The exhaust of a mower's petrol engine must leave below the cutting deck, not under the bonnet beside the wiring. The muffler ends in a horizontal stub, 26.7 mm outside and 35 mm long, pointing forward; from the stub's tip, a 34 mm hole in the 4 mm deck is centred 60 mm ahead, with the deck's top 100 mm below the stub's axis, a frame tube stands 95 mm ahead, and the cutter sweeps 94 mm under the deck's lower face. Engine and deck are bolted together and move as one, the gas is hot, and 300 machines a year need one each.

Engine and deck don't move against each other, so a rigid pipe is enough and no flexible joint is needed. I bend it from 30 × 1.5 mm tube in S235 and give it heat-resistant paint.

Its 27 mm bore slips over the stub with 0.3 mm of play and overlaps it by 30 mm, where it is welded to the muffler. One right-angle bend follows at once. Its centre-line radius of 60 mm, twice the diameter, places the downward leg exactly over the deck's hole. The pipe's front stays 20 mm behind the frame tube.

The leg passes the hole with 2 mm all round, so the hot pipe doesn't touch the painted deck. It ends 21 mm below the deck's lower face: far enough to send the gas underneath, and still 73 mm above the cutter.

The model, in FreeCAD:

```python
"""Tail pipe. The origin is on the crankshaft's axis, at the engine's mounting face, STANDOFF_H above the deck's top.
Forward is -x and up is +z. EXHAUST is the tip of the muffler's stub; PIPE_END is measured from the deck's top."""

import FreeCAD as App
import Part
from FreeCAD import Vector

STANDOFF_H = 40
EXHAUST, PIPE_D, PIPE_WALL, PIPE_R = (-325, 128, 60), 30, 1.5, 60  # a tail pipe leads the exhaust down under the deck
PIPE_LAP, PIPE_END = 30, -25

x, y, z = EXHAUST


def bent_rod(radius):
    """A round rod along the pipe's centre line."""
    bottom = PIPE_END - STANDOFF_H
    lap = Part.makeCylinder(radius, PIPE_LAP, Vector(x, y, z), Vector(1, 0, 0))
    section = Part.Face(Part.Wire(Part.makeCircle(radius, Vector(x, y, z), Vector(-1, 0, 0))))
    bend = section.revolve(Vector(x, y, z - PIPE_R), Vector(0, -1, 0), 90)
    drop = Part.makeCylinder(radius, z - PIPE_R - bottom, Vector(x - PIPE_R, y, bottom))
    return lap.multiFuse([bend, drop]).removeSplitter()


pipe = bent_rod(PIPE_D / 2).cut(bent_rod(PIPE_D / 2 - PIPE_WALL))

result = pipe
Part.show(result)
```
